The cover closes the gear end of a toy car's gearmotor, mounts it, and carries the output shaft. In mm; z = 0 is the mounting face, +z toward the wheel, x = 0 its middle.
- Mounting: four M3 screws, 50 x 10 apart.
- Motor case: 41 x 22 outside, ending at z = -2, with a spigot 37.8 x 18.8 standing 1 above that, left out for 6 x 6 round each tapping screw. Four 2.2 mm tapping screws, 36 x 16 apart, come from it and end at z = 5.
- Gears: axes at x = -11 (output), -1.5 (idler) and 8 (motor pinion, 6.2 across, up to z = 6.9). Wheels are 14.7 across; the top gear face is at z = 12.35.
- The idler's 2 mm pin ends at z = 15.3 and needs support.
- Output shaft: 7.8 diameter at z = 12.35, narrowing by 0.7° a side to 7.54 at its shoulder, z = 23.
- The wheel's hollow inside, radius 26 about the output, begins at z = 12.8.
- Load: 7 N at z = 28; 187 rpm. Grease must stay in.
- 40,000 a year.

Flange, hood and bearing have to stay in line, so one ABS moulding does all three, with walls of 1.4 to 1.5 mm and 0.7° of draft along z. The mould parts at z = 0, and the box narrows by 0.7° both ways from there. If it narrowed only upward, its end walls under the flange's two ears, from z = 0 to -2, would lean the wrong way for the mould half that leaves there, by 0.02 mm each. The box's rim at z = -2 therefore lies 0.05 mm inside the motor case's edge.

The flange is 58 x 19 x 2.5 mm. Above it the box stops at z = 5.3, and only a narrow hood over the three gear axes goes on to z = 14. Its far end lies about 24 mm from the output axis, so it fits inside the turning wheel.

The output runs in a greased plain bore, 9.9 mm long, in a neck that reaches to z = 22.4. Draft narrows the bore from 8 to 7.76 mm, and the shaft narrows with it, so the play is 0.2 mm all along. That leaves the wheel load only 5.6 mm beyond the bearing. A ball bearing isn't needed at 187 rpm and a few newtons.

The idler's pin enters a blind seat by 2.8 mm, with 0.7 mm free over its end in case the pin is long. Four bosses with 1.8 mm pilots take the tapping screws 7 mm deep, points included. They are closed at the top, so no grease escapes there.

The part in build123d (millimetres):

```python
"""Gearbox cover. The hood over the gears, with the mounting flange and the output's greased plain bearing."""

import math
from build123d import *

PITCH = 10
HOLE = 3.4
MOTOR_BRACKET = dict(width=8, t=2, angle=90, legs=(25.2, 21.4), holes=((11.2, 21.2), (7.4, 17.4)))  # the steel bracket behind each ear of the flange, tapped M3
HUB_END = -20.3
CASE_L, CASE_W, CASE_R, WALL = 41, 22, 2.5, 1.5
EAR_L, EAR_W, EAR_T, EAR_HOLES = 58, 19, 2.5, (50, 10)  # the flange's length, width and thickness, and its holes' spacing
LID_Z, FLOOR_Z, SHOULDER_Z, HOOD_Z = -28.5, -2, 5.3, 14
CASE_SCREWS = (36, 16)
CASE_SCREW_L = 35
MODULE = 0.5
PINION_Z = 10
WHEEL_Z = 28
CENTRES = MODULE * (PINION_Z + WHEEL_Z) / 2
OUTPUT_X = -11
IDLER_X = OUTPUT_X + CENTRES
PIN_L = 18
PIN_SEAT = 1.98
IDLER_FOOT = -2.7
PIN_ROOM = 0.7  # over each pin's end: its length may be 0.5 out
LEAD_IN = 0.3
JOURNAL_BORE = 8
HOOD_R, HOOD_LONG = 7.9, 15
HOOD_X = OUTPUT_X + HOOD_LONG / 2
DRAFT = 0.7
TRACK = 159
BRACKET_Y = 25
MOTOR_Y = BRACKET_Y + MOTOR_BRACKET["holes"][0][0]
JOURNAL_TOP = TRACK / 2 - MOTOR_Y + HUB_END  # the output's bearing reaches out to the hub
NECK_Z = JOURNAL_TOP - 0.6
LOW = (Align.CENTER, Align.CENTER, Align.MIN)


def row(count, pitch=PITCH):
    return [(k - (count - 1) / 2) * pitch for k in range(count)]


def corners(length, width):
    return [(x, y) for x in row(2, length) for y in row(2, width)]


def lean(height):
    """How far a drafted wall leans over this height."""
    return height * math.tan(math.radians(DRAFT))


def bore(d, depth):
    """A bore from z = 0 upward, with its lead-in."""
    with BuildPart() as hole:
        Cylinder(d / 2, depth, align=LOW)
        Cone(d / 2 + LEAD_IN, d / 2, LEAD_IN, align=LOW)
    return hole.part


IDLER_ROOF = IDLER_FOOT + PIN_L + PIN_ROOM


def case_section(inset):
    return CASE_L - 2 * inset, CASE_W - 2 * inset, max(CASE_R - inset, 0.6)


with BuildPart() as cover:
    for end in (SHOULDER_Z, FLOOR_Z):  # the mould parts at z = 0, and the box narrows both ways from there
        with BuildSketch():
            RectangleRounded(*case_section(lean(-FLOOR_Z)))
        extrude(amount=end, taper=DRAFT)
    with BuildSketch():
        RectangleRounded(EAR_L, EAR_W, 2)
        with Locations(corners(*EAR_HOLES)):
            Circle(HOLE / 2, mode=Mode.SUBTRACT)
    extrude(amount=EAR_T)
    with BuildSketch(Plane.XY.offset(SHOULDER_Z)):
        with Locations((HOOD_X, 0)):
            SlotCenterToCenter(HOOD_LONG, 2 * (HOOD_R + WALL) - 0.2)
    extrude(amount=HOOD_Z - SHOULDER_Z, taper=DRAFT)
    fillet(cover.edges().group_by(Axis.Z)[-1], 1)
    with Locations((OUTPUT_X, 0, HOOD_Z)):
        Cone(JOURNAL_BORE / 2 + WALL, JOURNAL_BORE / 2 + WALL - lean(NECK_Z - HOOD_Z), NECK_Z - HOOD_Z, align=LOW)
    with Locations([(x, y, SHOULDER_Z) for x, y in corners(*CASE_SCREWS)]):
        Cylinder(2, WALL, align=LOW)  # over the screws' tips
    with Locations((IDLER_X, 0, HOOD_Z)):
        Cone(2.5, 2.4, IDLER_ROOF + 1.2 - HOOD_Z, align=LOW)  # round the idler's seat
    with BuildSketch(Plane.XY.offset(FLOOR_Z)):
        RectangleRounded(*case_section(WALL))
    extrude(amount=SHOULDER_Z - WALL - FLOOR_Z, taper=DRAFT, mode=Mode.SUBTRACT)
    with BuildSketch(Plane.XY.offset(FLOOR_Z)):
        with Locations(corners(*CASE_SCREWS)):
            RectangleRounded(4.4, 4.4, 2)  # screw bosses
    extrude(amount=SHOULDER_Z - WALL - FLOOR_Z, taper=-DRAFT)
    with BuildSketch(Plane.XY.offset(SHOULDER_Z - WALL)):
        with Locations((HOOD_X, 0)):
            SlotCenterToCenter(HOOD_LONG, 2 * HOOD_R)
    extrude(amount=HOOD_Z - SHOULDER_Z, taper=DRAFT, mode=Mode.SUBTRACT)
    with Locations((OUTPUT_X, 0, HOOD_Z - WALL)):
        bearing = NECK_Z - HOOD_Z + WALL
        Cone(JOURNAL_BORE / 2, JOURNAL_BORE / 2 - lean(bearing), bearing, align=LOW, mode=Mode.SUBTRACT)
        add(bore(JOURNAL_BORE - 0.02, LEAD_IN), mode=Mode.SUBTRACT)
    add(Pos(IDLER_X, 0, HOOD_Z - WALL) * bore(PIN_SEAT, IDLER_ROOF - HOOD_Z + WALL), mode=Mode.SUBTRACT)
    with Locations([(x, y, FLOOR_Z) for x, y in corners(*CASE_SCREWS)]):
        pilot = LID_Z - WALL + CASE_SCREW_L + 0.7 - FLOOR_Z
        Cone(0.9, 0.9 - lean(pilot), pilot, align=LOW, mode=Mode.SUBTRACT)  # pilots for 2.2 tapping screws

result = cover.part
```
